Behind the side compartments of a driverless truck, a panel closes the gap between mast and side cover. From the truck's centre plane, the mast's side face is at 230 and the cover's inner face at 378. The opening runs from 108 above the floor up to the deck's underside at 1,336.

On one side of the truck an 80 mm fan blows out through it. The fan's centre is 298 from the centre plane and 1,190 high, and its four M4 holes lie on a 71.5 mm square. Its blades begin 6 behind the face that is screwed to the panel. Air must also get in low down. It carries no load beyond the fan's 90 g, but people brush past it. We need 300 a year, without a left and a right version if that can be done.

Two different panels would mean two programs and two stocks, so I make the piece alike at both ends. The fan's centre is 468 above the panel's middle; I repeat the same vent 468 below it. Turned over, the panel fits the other side, and the lower vent is the air inlet.

Each vent has eight slots of 58 x 4, 8 mm apart, and four 4.5 mm holes for the fan's screws. The slots are kept narrow because of the blades, which turn 8 behind the panel's outer face. Behind a slot 5 wide ISO 13857 asks for 10, so a fingertip could reach them; at 4 wide a distance of 2 is enough. The air loses no area, since eight slots of 4 open 32 of the height and six of 5 only 30.

The panel is 2 mm DC01, laser-cut, 1,228 high and 148 wide. One bend, with an inside radius of 2, turns a 24 mm flange forward behind the side cover. It stiffens the long free edge and closes the corner from view. The other edge is welded to the mast. The cut rims are rounded to 0.5, since hands reach them.

The model, in FreeCAD:

```python
"""Rear panel, as it stands on the side where y is positive.

x runs backward, y outward from the truck's centre plane, z up from the panel's middle, which is 722 above the floor.
"""

import FreeCAD as App
import Part
from FreeCAD import Vector
import math

SIDES = (-1, 1)
CLEAR = {3: 3.4, 4: 4.5, 5: 5.5, 6: 6.6, 8: 9, 10: 11, 12: 13.5, 16: 17.5}  # clearance holes by thread
EDGE_R = 0.5  # cut edges that a hand meets are brushed round before painting
HALF = 380
BACK = 336
SKIN = 2
DECK = 1338
INSIDE = HALF - SKIN
HEM = 108
FAN_Y, FAN_Z, FAN_BOLT = 298, 1190, 35.75
REAR_MID = (HEM + DECK - SKIN) / 2
MAST_HALF = 230


def corners(a, b, x=0, y=0):
    return [(x + i * a, y + j * b) for i in SIDES for j in SIDES]


def bend(x, y, z, r):
    """A quarter circle about (x, y), from its back to its outer side."""
    d = r * math.sqrt(0.5)
    return Part.Arc(Vector(x + r, y, z), Vector(x + d, y + d, z), Vector(x, y + r, z)).toShape()


def slot(y, z, length, width):
    """A cutter through the skin for a slot along y, with its overall length."""
    x, r = BACK - 2 * SKIN, width / 2
    a = length / 2 - r
    wire = Part.Wire([
        Part.makeLine(Vector(x, y - a, z - r), Vector(x, y + a, z - r)),
        Part.Arc(Vector(x, y + a, z - r), Vector(x, y + a + r, z), Vector(x, y + a, z + r)).toShape(),
        Part.makeLine(Vector(x, y + a, z + r), Vector(x, y - a, z + r)),
        Part.Arc(Vector(x, y - a, z + r), Vector(x, y - a - r, z), Vector(x, y - a, z - r)).toShape(),
    ])
    return Part.Face(wire).extrude(Vector(3 * SKIN, 0, 0))


half, vent = DECK - SKIN - REAR_MID, FAN_Z - REAR_MID

bend_x, bend_y = BACK - 2 * SKIN, INSIDE - 2 * SKIN
profile = Part.Wire([
    Part.makeLine(Vector(BACK, MAST_HALF, -half), Vector(BACK, bend_y, -half)),
    bend(bend_x, bend_y, -half, 2 * SKIN),
    Part.makeLine(Vector(bend_x, INSIDE, -half), Vector(BACK - 24, INSIDE, -half)),
    Part.makeLine(Vector(BACK - 24, INSIDE, -half), Vector(BACK - 24, INSIDE - SKIN, -half)),
    Part.makeLine(Vector(BACK - 24, INSIDE - SKIN, -half), Vector(bend_x, INSIDE - SKIN, -half)),
    bend(bend_x, bend_y, -half, SKIN),
    Part.makeLine(Vector(BACK - SKIN, bend_y, -half), Vector(BACK - SKIN, MAST_HALF, -half)),
    Part.makeLine(Vector(BACK - SKIN, MAST_HALF, -half), Vector(BACK, MAST_HALF, -half)),
])
panel = Part.Face(profile).extrude(Vector(0, 0, 2 * half))

cutters = []
for z in (-vent, vent):
    for i in range(8):
        cutters.append(slot(FAN_Y, z + (i - 3.5) * 8, 58, 4))  # no wider: the fan's blades turn 8 behind the outer face
    for hole_y, hole_z in corners(FAN_BOLT, FAN_BOLT, FAN_Y, z):
        cutters.append(Part.makeCylinder(CLEAR[4] / 2, 3 * SKIN, Vector(BACK - 2 * SKIN, hole_y, hole_z), Vector(1, 0, 0)))
panel = panel.cut(cutters)


def is_rim(e):
    """True for the rims of both sides of the sheet, but for its round holes."""
    if e.isClosed() or e.Length < SKIN + 0.1:  # round holes, and edges across the thickness
        return False
    if e.Length > 2 * half - 1:  # upright edges: the sheet's two ends, not the limits of the bend
        c = e.CenterOfMass
        return c.y < MAST_HALF + 0.1 or c.x < BACK - 24 + 0.1
    return True


result = panel.makeFillet(EDGE_R, [e for e in panel.Edges if is_rim(e)])
Part.show(result)
```
